- Carries the guide pin of a folding lid's front leaf, at each side. The pin lies in front of the leaf, under a fixed strip of the hood.
- Datum: the pin's axis; u runs up the slope, v square to it, upward.
- The pin screws in from the inboard side, with a thread M8 x 0.75 that is relieved for 1.2 mm under its head.
- The strip's underside is at v 11, and it ends at u 17.5. The arm turns about the pin by some 110° as the lid opens, and starts under this strip. Meanwhile the pin runs some 400 mm up the slope in a track, the first 21 mm of it while the arm turns by 20°.
- The leaf is a 1.5 mm stainless pan, its sheet's underside at v 11. Its front return stands at u 21 to 22.5, its side return starts at u 24; both reach down to v 2.5. The arm fixes to the side return's inner face.
- The lid weighs about 3 kg.
- Water and silicon slurry splash it.
- Two per lid, 120 a year.

The arm has to pass under the leaf's front return and rise again behind it to reach the side return. A flat plate cut to that outline does it without a bend: 4 mm stainless 304, laser-cut, the same for left and right. It can be welded to the stainless leaf.

Round the pin, all corners stay within 10 mm of its axis. The hood's strip is 11 away, so this end can turn beneath it. The neck reaches further, and would strike the strip's end after some 28° if the pin stood still. But at 20° the neck is still below v 11, and the pin has run 21 mm, past the strip's end at 17.5, so the neck rises behind the strip. The M8 x 0.75 hole keeps 4 mm of metal to the nearest edges, and the fine pitch lets (4 - 1.2) / 0.75 = 3.7 turns bear in the thin plate.

Behind the pin the upper edge dips to v 1.5 and passes 1 mm under the front return. From u 26 to 55 it stands up to v 9 and lies against the side return.

The neck is the weakest place, 9.5 high. With the whole lid, 30 N, on one pin it sees 30 × 26 / (4 × 9.5² / 6) = 13 MPa of bending.

CAD program (build123d, mm):

```python
"""Lid arm."""

from build123d import *

ARM_T = 4
LID_ARM = ((-8, -8, 6), (55, -8, 3), (55, 9), (26, 9), (26, 1.5), (14, 1.5), (6, 8, 3), (-8, 8, 6))
PIN_THREAD = (8, 0.75)
OUTWARD = Rot(0, 90, 0)  # turns z onto x
CUT = Mode.SUBTRACT


def rod(d, z0, z1, mode=Mode.ADD):
    with Locations((0, 0, (z0 + z1) / 2)):
        Cylinder(d / 2, abs(z1 - z0), mode=mode)


def outline(*points):
    """A face through the points; a third number rounds that corner."""
    face = Face(Wire.make_polygon([p[:2] for p in points]))
    for x, y, radius in (p for p in points if len(p) > 2):
        face = face.fillet_2d(radius, [face.vertices().sort_by_distance((x, y, 0))[0]])
    return face


def prism(face, start, end, plane=Plane.XY, mode=Mode.ADD):
    """Sketches a face on a plane, and extrudes it from start to end along the plane's normal."""
    with BuildPart() as feature:
        with BuildSketch(plane.offset(start)):
            add(face)
        extrude(amount=end - start, dir=plane.z_dir)
    add(feature.part, mode=mode)


with BuildPart() as arm:
    prism(outline(*LID_ARM), -ARM_T / 2, ARM_T / 2, Plane.YZ)
    with Locations(OUTWARD):
        rod(PIN_THREAD[0], -ARM_T, ARM_T, CUT)

result = arm.part
```
